This post stands in the side of a carrier's welded hull, between the lower and upper side rails, where an open motor bay ends and a closed electrics room begins.

- The rails are 20 mm wide. The gap between them is 178 mm.
- A 2 mm side skin covers the room and lies on the post's outer face, which is flush with the rails' outside. Taking the skin's front edge as datum, the post must reach at least 2 mm ahead of it.
- A removable cross wall ends 1 mm short of the rails' inner faces. It lies 12 to 14 mm behind the datum, and the post must back its edge so that sealant can close the gap.
- Worst load: deck and 200 kg payload on the two middle posts alone, 1.1 kN each.
- Outdoor use. 400 a year.

A 20 x 20 x 2 mm mild steel tube, sawn square to 178 mm and drilled with one 4 mm vent, does all of this. Its width matches the rails, so its outer face is flush for the skin, and its inner face lies 1 mm from the cross wall's edge.

Fore and aft, 20 mm is enough for both neighbours. With the post's front 4 mm ahead of the skin's edge, its back lies 16 mm behind that edge, 2 mm past the cross wall.

The section has about 137 mm² of steel, so 1.1 kN presses it with 8 MPa. At 178 mm long it is far too stocky to buckle. Nothing is screwed to it: everything that meets it is welded or sealed.

The rails close both its ends, so without a hole, hot air trapped inside can blow through the last weld. The 4 mm vent in the middle of its front wall, toward the motor bay, lets that air out, and is closed with sealant after coating. It leaves 129 mm² of steel, so the stress there is 8.5 MPa.

The model, in build123d:

```python
"""Middle post. X runs up, and Z backward; the origin is the post's middle, 6 mm behind the skin's front edge."""

from build123d import *

RAIL = (20, 40, 2, 3)  # square tube: width, height, wall, corner radius
POST = (20, 20, 2, 3)
VENT = 4
RAIL_H = RAIL[1]
DECK_TOP = 450
RIM = 28
DECK_Z = DECK_TOP - RIM
HULL_Z = 164
SILL_Z = HULL_Z + RAIL_H
LINTEL_Z = DECK_Z - RAIL_H
POST_L = LINTEL_Z - SILL_Z


def tube_section(stock):
    """A square tube's section, across X."""
    width, height, wall, corner = stock
    with BuildSketch(Plane.YZ) as section:
        RectangleRounded(width, height, corner)
        RectangleRounded(width - 2 * wall, height - 2 * wall, corner - wall, mode=Mode.SUBTRACT)
    return section.sketch


with BuildPart() as post:
    extrude(tube_section(POST), POST_L / 2, both=True)
    Cylinder(VENT / 2, POST[1], align=(Align.CENTER, Align.CENTER, Align.MAX), mode=Mode.SUBTRACT)  # vent, in the front wall only

result = post.part
```
